Could you draw the little button that covers the outer end of each elbow and knee on a toy cat? There are four joints per toy, so 400,000 a year, and one part should fit all of them.

Take z outward from the joint's end face. In that face is a round recess, 9.1 across and 1.2 deep. From its floor a small hole runs on inward in the middle; it is 1.5 across at the floor and stays open for more than 5 mm. The hole is what's left of a screw's pilot hole, and it looks unfinished.

The button carries no load. It must sit centred and show a contrasting colour. A child's fingernail shouldn't find an edge to lift, and once on it never comes off again.

It's a cover with no load, so the questions are look, grip and handling. I mould it in coloured ABS, which needs no paint and takes solvent glue well if the joint is ABS too.

The head is 9.0 across, 0.05 clear all round in the recess, and 1.7 thick. It fills the 1.2 depth and stands 0.5 proud. A 0.8 round on the outer edge starts below the joint's face, so a fingernail meets a slope and no step.

A pin on the back, 2 long and about 1.4 across, drops into the pilot hole. It guides the cap in while the glue is wet and makes it plain which side goes down. It is slightly thinner than the hole, so the cap goes in without force. The pin's tip is chamfered. The mould parts under the head and needs no slides.

CAD program (CadQuery, mm):

```python
"""Joint cap."""

import math
import cadquery as cq

DRAFT = 1.0
PILOT = 1.8
CAP = 9
CAP_THICK = 1.2

# A round stud under the cap, growing by the draft from tip to root
stud_long = 2
tip_r = (PILOT - 0.45) / 2
root_r = tip_r + stud_long * math.tan(math.radians(DRAFT))

cap = (
    cq.Workplane("XZ")
    .polyline([
        (0, -CAP_THICK - stud_long),
        (tip_r, -CAP_THICK - stud_long),
        (root_r, -CAP_THICK),
        (CAP / 2, -CAP_THICK),
        (CAP / 2, 0.5),
        (0, 0.5),
    ])
    .close()
    .revolve(360, (0, 0), (0, 1))
    .faces(">Z").edges().fillet(0.8)
    .faces("<Z").edges().chamfer(0.2)
)

result = cap
```
